Each pitch joint of our robot has a motor on one side and an idle bearing on the other. Your part holds that bearing and is also the face of a friction brake.

Take the housing's seat as zero, outward positive. The housing has a Ø31.5 hole and M2.5 inserts on Ø54, three of them. The bearing, 17 x 26 x 5, lies from -7 to -2. Between it and your part a wave spring sits at 2 high and pushes with 120 N, at one of the four joints with 40; the bearing must slide. A shaft shoulder of Ø19.6 comes out through the middle. On the outside its flange presses a cork ring, Ø45.2 by Ø34, against your part with the same force and swings up to 90° each way; at 120 N we want about 1 N m of drag.

The bearing must be brought in line with the motor at assembly, by up to 0.5. Stops stand beyond Ø62. Radial load 90 N, dry room, 400 pieces a year.

Bearing seat and friction face have to be square to each other, so the cup is turned in 6061 aluminium: seat and body in one chucking, then the friction face.

The seat is Ø26.02, a sliding fit, and 7.5 deep: 5 for the bearing, 2 for the spring and 0.5 over. A 2 mm lip with a Ø21 hole backs the spring and clears the shoulder by 0.7. The body is Ø30, so it can shift 0.75 in the housing's hole. Three 3.5 holes let the M2.5 screws shift 0.5, which sets the real float; washers bridge the holes.

The Ø61 flange is 2 thick and its outside is the brake's face. At 0.4 friction, 120 N on a mean radius of 20 gives 0.96 N m. Cork would wear bare aluminium, so the cup is hard anodised 30 µm thick, with the seat masked to keep its size.

CAD program (CadQuery, mm):

```python
"""Bearing cup. z points outward, and the housing's seat is at z = 44."""

import math
import cadquery as cq

BREAK = 0.4  # lead-in on turned edges
SHEET = 2  # thickness of flange and lip
IDLER_BEARING_OUTSIDE = 26  # 6803
SEAT_OVER = 0.02
IDLER_Z, CUP_D, CUP_FLANGE_D, CUP_SEAT_Z, CUP_LIP_BORE = 37, 30, 61, 44, 21
CUP_PCD = 54
CUP_HOLE = 3.5
CUP_TOP = CUP_SEAT_Z + SHEET


def circle_of(pcd, start=45, count=4):
    return [(pcd / 2 * math.cos(a), pcd / 2 * math.sin(a)) for a in (math.radians(start + 360 * k / count) for k in range(count))]


CUP_SCREWS = circle_of(CUP_PCD, 90, 3)


def bearing_cup_profile():
    seat, body, rim, lip, mouth = (IDLER_BEARING_OUTSIDE + SEAT_OVER) / 2, CUP_D / 2, CUP_FLANGE_D / 2, CUP_LIP_BORE / 2, IDLER_Z - 0.5
    return [(body - BREAK, mouth), (body, mouth + BREAK), (body, CUP_SEAT_Z), (rim, CUP_SEAT_Z), (rim, CUP_TOP), (lip + BREAK, CUP_TOP),
            (lip, CUP_TOP - BREAK), (lip, CUP_SEAT_Z), (seat, CUP_SEAT_Z), (seat, mouth + BREAK), (seat + BREAK, mouth)]


cup = (
    cq.Workplane("XZ")
    .polyline(bearing_cup_profile())
    .close()
    .revolve(360, (0, 0, 0), (0, 1, 0))
    .faces(">Z")
    .workplane(origin=(0, 0, CUP_TOP))
    .pushPoints(CUP_SCREWS)
    .hole(CUP_HOLE)
)

result = cup
```
